Cover the end of a robot's wrist where it turns ±70° inside the forearm's cuff, whose arch leaves 24.3 mm each side of the middle. Datum is the centre of the pitch axis: x along that axis, y toward the back of the hand, z toward the fingers. The cover turns with the wrist and takes knocks, but no working load.

Inside, the wrist's yoke ends in a flat nose at z = -21.1 with an M2.5 thread on the z axis. A round neck, 44 mm outside, begins at z = 0.3 and must be centred. On the +x side a lever lies from x = 14 to 19, its arm reaching 19.5 mm toward the palm with the rod's pin at 15 mm, and a rod swings past from 19.2 outward. Cables enter on the -x side. The forearm's cheeks stand from x = ±22.6 outward. 12,000 are needed yearly.

A sphere centred on the pitch axis keeps the same gap to the cuff at every angle. Its radius of 23.5 mm stays within the arch's 24.3 mm.

Knocks and a thin, open shape point to die-cast A380, with walls of 2 mm. Both sides are cut flat at x = ±18.7, which gives the rod 0.5 mm. Only toward the back, beyond y = 9.4 and above z = -3, the sphere stays: it reaches x = ±21.6, 1 mm short of the forearm's cheeks and outside the rod's swing. Windows about 26 mm wide pass the axle, lever and cables, and the one at +x is wider toward the palm for the lever's arm. Two slides in the die form them.

One countersunk M2.5 screw at the pole holds the dome. Inside, a small flat at z = -21.1 meets the yoke's nose and leaves 2.4 mm of metal for the screw's head.

Above z = 0.3 the inside steps out to 44.1 mm, so it centres the neck and also stops it. The wall there is about 1.4 mm. The rim is arched, from 1.6 mm at front and back to about 6 mm near the sides, with a rounded lip.

CAD program (CadQuery, mm):

```python
"""Wrist dome."""

import math
import cadquery as cq

DRAFT = 1  # degrees, on die-cast and moulded walls
PLAY = 0.05  # the neck's seat is this much over the neck, on the radius
CLEARANCE = {2.5: 2.9}
SUNK_HEAD = {2.5: 5.6}  # ISO 10642
DOME_LIP = 0.6
DOME_R = 23.5
DOME_WALL = 2
DOME_RIM = (1.6, 50)
NECK_R = 22
NECK_ENDS = (0.3, 30)
WINDOW, WINDOW_R, WINDOW_BACK, WINDOW_END, PIN_WINDOW = 18.7, 13.2, 9.6, (-3, 7.6), (13.6, -6.5, -6)  # beside the dome, for the rod and the cables
NOSE = (-21.1, 3)
DOME_SCREW = 0.2 - DOME_R


def tan(degrees):
    return math.tan(math.radians(degrees))


def polar(r, degrees):
    return r * math.cos(math.radians(degrees)), r * math.sin(math.radians(degrees))


def dome_room(end=9):
    """Z toward the hand, X toward the little finger, Y toward the back."""
    r, seat = DOME_R - DOME_WALL, NECK_R + PLAY
    boss = math.sqrt(r * r - NOSE[0] ** 2)
    return (
        cq.Workplane("XZ")
        .moveTo(0, NOSE[0])
        .lineTo(boss, NOSE[0])
        .threePointArc(polar(r, -45), (r, 0))
        .lineTo(r + 0.03, NECK_ENDS[0])
        .lineTo(seat, NECK_ENDS[0])
        .lineTo(seat + 0.05, end)
        .lineTo(0, end)
        .close()
        .revolve(360, (0, 0, 0), (0, 1, 0))
    )


def dome_window(pin=False):
    """At the -X side, for the axle, the eye of the rod and the cables; wider for the rod's pin."""
    (across, below, top), r, ear = PIN_WINDOW, WINDOW_R, WINDOW_END[0]
    beside_ear = (
        cq.Workplane("YZ", origin=(-50, 0, 0))
        .polyline([(-40, -40), (40, -40), (40, ear), (WINDOW_BACK, ear), (WINDOW_BACK, 20), (-40, 20)])
        .close()
        .extrude(40, taper=DRAFT / 2)
    )
    flat = cq.Workplane("XY").box(45 - WINDOW, 90, 70, centered=False).translate((-45, -45, -45))
    hole = (
        cq.Workplane("YZ", origin=(-20, 0, 0))
        .moveTo(-r, 25)
        .lineTo(-r, 0)
        .threePointArc((0, -r), (r, 0))
        .lineTo(r, 25)
        .close()
        .extrude(8)
    )
    room = flat.union(hole).intersect(beside_ear)
    if pin:
        room = room.union(
            cq.Workplane("YZ", origin=(-20, 0, 0))
            .polyline([(-40, top), (below, top), (below, 19), (-40, 19)])
            .close()
            .extrude(20 - across, taper=DRAFT)
        )
    return room


def dome_casting():
    under_rim = cq.Workplane("XZ", origin=(0, 0, sum(DOME_RIM))).circle(DOME_RIM[1]).extrude(40, both=True)
    return (
        cq.Workplane("XZ")
        .moveTo(0, -DOME_R)
        .threePointArc(polar(DOME_R, -45), (DOME_R, 0))
        .lineTo(DOME_R - 8 * tan(DRAFT), 8)
        .lineTo(0, 8)
        .close()
        .revolve(360, (0, 0, 0), (0, 1, 0))
        .cut(under_rim)
        .edges()
        .filter(lambda edge: edge.Center().z > 1 and edge.geomType() != "LINE")
        .fillet(DOME_LIP)
        .cut(dome_room())
        .cut(dome_window(pin=True).mirror("YZ"))
        .cut(dome_window())
    )


def sunk_hole(d, depth):
    """A countersunk hole, upward from its face."""
    r, sink = CLEARANCE[d] / 2, SUNK_HEAD[d] / 2
    return (
        cq.Workplane("XZ")
        .polyline([(0, -0.5), (sink + 0.5, -0.5), (r, sink - r), (r, depth), (0, depth)])
        .close()
        .revolve(360, (0, 0, 0), (0, 1, 0))
    )


def make_wrist_dome():
    return dome_casting().cut(sunk_hole(2.5, 4).translate((0, 0, DOME_SCREW)))


result = make_wrist_dome()
```
